For a wire terminal we need the moving part that an M6 x 1 screw draws upward to squeeze a wire of 1.5 to 35 mm² (up to 8 mm thick) against the underside of a fixed copper strip, 7 x 2 mm. With heights from that underside, the wire enters through an 8 x 8 mm opening centred 3.8 mm below it, and the screw's head stays 19 mm above. The part slides in a shaft 12.4 mm wide that runs from 6.2 mm behind the screw's axis to 5.2 mm in front and is 13.2 mm deep, or 15.6 mm in a slot 8 mm wide over the front 2 mm. Two ribs on its floor, 2.8 mm to either side of the axis, end 10 mm below the underside and carry the part when it is open. Tightening to 4 N m gives 3.8 kN. No wire may slip in beneath the part when it is raised. 250,000 a year, in dry panels.

A closed box round strip and wire keeps the clamp force inside itself. It is folded from 1.6 mm steel 25CrMo4, 8.8 mm wide inside and 11 mm long. The inner height of 10.7 mm is made up of 8.4 for the wire, 2 for the strip and 0.3 of play.

One layer of sheet would give only 1.6 mm of thread. The roof is therefore lapped and tapped through both layers: 3.2 mm, with a shear of 3,800 / (π x 5.35 x 3.2) = 71 MPa. The floor, which joins the sides over 8.6 mm, bends most under a thin, hard wire, with 3,800 x 8.8 / 8 / (8.6 x 1.6² / 6) = 1,140 MPa. DC01 breaks at 270 to 410 MPa, so a floor of it folds: even fully yielded at 410 MPa it bears only 8 x 410 x (8.6 x 1.6² / 4) / 8.8 = 2,050 N of the 3,800. That is why the sheet is 25CrMo4, folded and tapped soft, then hardened and tempered throughout to a yield point of at least 1,200 MPa. The same sum then gives 6,000 N; that case still needs a test at 4 N m.

From the floor's front edge hangs a tongue that ends 7 mm below the clamping face. It rises with the cage and closes the entry behind it. An embossed ridge, 0.3 mm high, bites the wire.

Blanking and folding on a multi-slide suit the volume. The hardening also protects thread and ridge. Zinc protects against rust, as a flake coating, because electroplating can embrittle steel this hard.

The part in OpenSCAD (millimetres):

```openscad
// Terminal cage. A folded box, tapped through both layers of its roof.
// Sheet: 25CrMo4, folded and tapped soft, then hardened and tempered throughout.
// Origin: on the screw's axis, in the clamping face (the top of the floor), which lies
// 8.4 below the strip's underside when the cage is open. X points to the wire entry, Z up.

$fn = 96;
eps = 0.01;

SLACK = 0.3;
PITCH = 18;
STRIP_T = 2;
CAGE_X = [-6, 5];
CAGE_W = 8.8;
CAGE_T = 1.6;
CAGE_R = 0.8;
LAP_GAP = 0.05;
RIDGE = [1.9, 3, 0.3];
GUARD_H = 7;
OPENING = 8.4;
SCREW_D = 6;
CAGE_H = OPENING + STRIP_T + SLACK;
CAGE_ROOF = 2 * CAGE_T + LAP_GAP;
GUARD_X = CAGE_X[1] - CAGE_T - CAGE_R;

floor_z = -CAGE_T / 2;
guard = CAGE_X[1] - CAGE_T / 2;
wall_y = (CAGE_W + CAGE_T) / 2;
roof = CAGE_H + CAGE_T / 2;
top = roof + CAGE_T + LAP_GAP;

cage_line = [
    [CAGE_W / 2 - CAGE_R + 0.1, roof],
    [-wall_y, roof],
    [-wall_y, floor_z],
    [wall_y, floor_z],
    [wall_y, top],
    [-wall_y, top]
];
guard_line = [[0, floor_z], [guard, floor_z], [guard, -GUARD_H]];

function unit(v) = v / norm(v);
function left(v) = [-v[1], v[0]];
function reversed(v) = [for (i = [len(v) - 1 : -1 : 0]) v[i]];

// The quarter bend at corner p, between the directions a and b
function bend(p, a, b, mid_r, r) =
    let (centre = p + (b - a) * mid_r, steps = $fn / 4)
    [for (i = [0 : steps])
        let (t = 90 * i / steps)
        centre + r * (a * sin(t) - b * cos(t))];

// One skin of the strip: shift is positive to the left of the middle line
function skin(points, shift, mid_r) =
    let (n = len(points))
    concat(
        [points[0] + shift * left(unit(points[1] - points[0]))],
        [for (i = [1 : n - 2])
            let (
                a = unit(points[i] - points[i - 1]),
                b = unit(points[i + 1] - points[i])
            )
            each bend(points[i], a, b, mid_r, mid_r - shift * sign(cross(a, b)))],
        [points[n - 1] + shift * left(unit(points[n - 1] - points[n - 2]))]
    );

// A strip folded square along the corners of its middle line
module folded(points, thickness, radius, width) {
    mid_r = radius + thickness / 2;
    linear_extrude(height = width, center = true)
        polygon(concat(
            skin(points, thickness / 2, mid_r),
            reversed(skin(points, -thickness / 2, mid_r))
        ));
}

// A ridge with 45 degree flanks, its foot sunk by eps
module ridge() {
    foot = [for (i = [0, 1]) RIDGE[i] + 2 * (RIDGE[2] + eps)];
    translate([0, 0, -eps])
        linear_extrude(height = RIDGE[2] + eps,
                       scale = [RIDGE[0] / foot[0], RIDGE[1] / foot[1]])
            square(foot, center = true);
}

module cage() {
    difference() {
        union() {
            difference() {
                translate([(CAGE_X[0] + CAGE_X[1]) / 2, 0, 0])
                    rotate([90, 0, 90])
                        folded(cage_line, CAGE_T, CAGE_R, CAGE_X[1] - CAGE_X[0]);
                translate([GUARD_X, -PITCH / 2, -CAGE_T - eps])
                    cube([CAGE_X[1] - GUARD_X + eps, PITCH, CAGE_T + CAGE_R + eps]);
            }
            // The guard hangs from the floor and shuts the entry under the rising cage
            rotate([90, 0, 0])
                folded(guard_line, CAGE_T, CAGE_R, CAGE_W - 2 * CAGE_R);
            // an embossed ridge under the screw bites the wire
            ridge();
        }
        translate([0, 0, -CAGE_T])
            ridge();
        translate([0, 0, CAGE_H - eps])
            cylinder(d = SCREW_D, h = CAGE_ROOF + 2 * eps);
    }
}

cage();
```
